- Joins the output of one closed robot joint to the port of the next. Once they meet, only the outside can be reached.
- Datum: the port's face, z = 0.
- Port: 118 mm across, recess 94 mm wide and 3.5 deep, twelve M4 threads on a 104 mm circle from 0°, a 3 mm dowel on that circle at 7.5°, standing out 3 mm.
- Output hub: 93.9 mm across, z = 3 to 13.5. Twelve 90° conical seats in its rim at z = 7.7, from 15°.
- From the hub's face a 6 mm dowel stands out 5 mm, on a 56 mm circle at 0°. A 26 mm boss passes through the middle to z = -5.5.
- The moving housing starts at z = 14; outside at most 118 mm.
- 360 N m for a moment, either way, without play.
- 900 a year.

The ring goes onto the port first, while its screws can still be reached, and the hub is locked from outside afterwards. Twelve M4 heads sit in counterbores 5 mm deep, over 8.5 mm of metal.

The hub rests on a ledge at z = 3. Twelve radial M6 threads lie at z = 7.5, which is 0.2 mm below the hub's seats. Cone-point screws thus bear on the near flanks, draw the hub onto the ledge and take up its play. I estimate that this holds 530 N m, to be tested.

A 93.96 mm spigot centres the ring in the port, and a 94 mm bore centres the hub. The hub's dowel enters a radial slot 6.04 mm wide: it sets the angle but can't fight the bore over centring. The 44 mm hole passes the boss with room for wires.

It is turned from 6061-T6, then drilled and slotted. The outside steps from 118 to 116 mm above a 2.4 mm rim, so a 1 mm cover over the screws lies flush. At 13.5 mm high it clears the housing by 0.5 mm.

CAD program (FreeCAD, mm):

```python
"""Large coupling ring. The port's face, z = 0 in the brief, lies at z = -74 here; up is the same."""

import math
import FreeCAD as App
import Part
from FreeCAD import Vector

r = 59  # housing and port
out = 74  # to the face that the output is bolted to
screw = 4  # thread, count and circle of the screw rings
count = 12
port_circle = 104
pilot = 94
dowel = 3
ring_rim = 2.4
ring_t = 13.5
ledge = 3  # heights over the port's face: of the hub's seat, and of the radial screws
cone_z = 7.5
grip = 8.5  # flange under the head of a port screw
cone_screw = (6, 12)  # thread and length of the coupling's radial screws
hub_dowel = (6, 10, 56)  # diameter, length, circle

CLEAR = {2.5: 2.9, 3: 3.4, 4: 4.5, 5: 5.5, 6: 6.6, 8: 9}
HEAD = {2.5: 4.5, 3: 5.5, 4: 7, 5: 8.5, 6: 10, 8: 13}
FIT = 0.04
LEAD_IN = 0.5
PILOT_LEN = 2.5
BAND_T = 1


def circle_of(d, count, start=0.0, z=0.0):
    """Places on a bolt circle."""
    angles = [math.radians(start + k * 360 / count) for k in range(count)]
    return [Vector(d / 2 * math.cos(a), d / 2 * math.sin(a), z) for a in angles]


def corners(points):
    """An outline of (r, z) corners; a third number chamfers that corner."""
    outline = []
    for before, point, after in zip([points[-1], *points], points, [*points[1:], points[0]]):
        if len(point) == 2:
            outline.append(point)
            continue
        for other in (before, after):
            share = point[2] / math.dist(point[:2], other[:2])
            outline.append((point[0] + (other[0] - point[0]) * share, point[1] + (other[1] - point[1]) * share))
    return outline


def turned(points):
    profile = [Vector(x, 0, z) for x, z in corners(points)]
    face = Part.Face(Part.makePolygon(profile + profile[:1]))
    return face.revolve(Vector(0, 0, 0), Vector(0, 0, 1), 360)


def pilot_profile(z, bore):
    """The spigot that enters a port, under the face at z."""
    return [(bore / 2, z - PILOT_LEN, LEAD_IN), ((pilot - FIT) / 2, z - PILOT_LEN, LEAD_IN), ((pilot - FIT) / 2, z)]


def coupling_profile():
    z, seat = -out, r - BAND_T
    coupling_bore = hub_dowel[2] - 2 * hub_dowel[0]
    return [*pilot_profile(z, coupling_bore), (r, z, 0.3), (r, z + ring_rim), (seat, z + ring_rim), (seat, z + ring_t),
            (pilot / 2, z + ring_t, LEAD_IN), (pilot / 2, z + ledge), (coupling_bore / 2, z + ledge, LEAD_IN)]


def dowel_slot():
    """Between two of the hub's screws."""
    d = hub_dowel[0]
    w = (d + FIT) / 2
    x = hub_dowel[2] / 2 + 1
    z = -out - PILOT_LEN - 1
    a, b = Vector(x - 2 * d, -w, z), Vector(x, -w, z)
    c, e = Vector(x, w, z), Vector(x - 2 * d, w, z)
    wire = Part.Wire([
        Part.LineSegment(a, b).toShape(),
        Part.Arc(b, Vector(x + w, 0, z), c).toShape(),
        Part.LineSegment(c, e).toShape(),
        Part.LineSegment(e, a).toShape(),
    ])
    return Part.Face(wire).extrude(Vector(0, 0, ledge + PILOT_LEN + 2))


def coupling_holes():
    holes = []
    # Clearance holes under the port screws' seats, and counterbores over them
    for p in circle_of(port_circle, count, 0, -out + grip):
        holes.append(Part.makeCylinder((HEAD[screw] + 0.5) / 2, ring_t - grip + 1, p))
        holes.append(Part.makeCylinder(CLEAR[screw] / 2, grip + 2, p - Vector(0, 0, grip + 1)))
    # Dowel socket
    for p in circle_of(port_circle, 1, 90 / count, -out - 1):
        holes.append(Part.makeCylinder((dowel + 0.1) / 2, 4 + 1, p))
    # Midway between the port screws.
    for p in circle_of(pilot - 5, count, 180 / count, -out + cone_z):
        holes.append(Part.makeCylinder(cone_screw[0] / 2, r - pilot / 2 + 2.5, p, Vector(p.x, p.y, 0)))
    return holes


def make_coupling_ring():
    """Bolted to the neighbour's port; its rim is the bright line at each joint. Its bore alone centres the output hub, and one dowel in a radial slot clocks it.
    Cone-point screws bear on the near flanks of the hub's seats and draw it onto the ledge: 29 kN at 4 N m a screw.
    Ledge and cones then hold an estimated 530 N m without play, against the gear's momentary 360 N m."""
    ring = turned(coupling_profile())
    ring = ring.cut(dowel_slot())
    return ring.cut(coupling_holes())


result = make_coupling_ring()
Part.show(result)
```
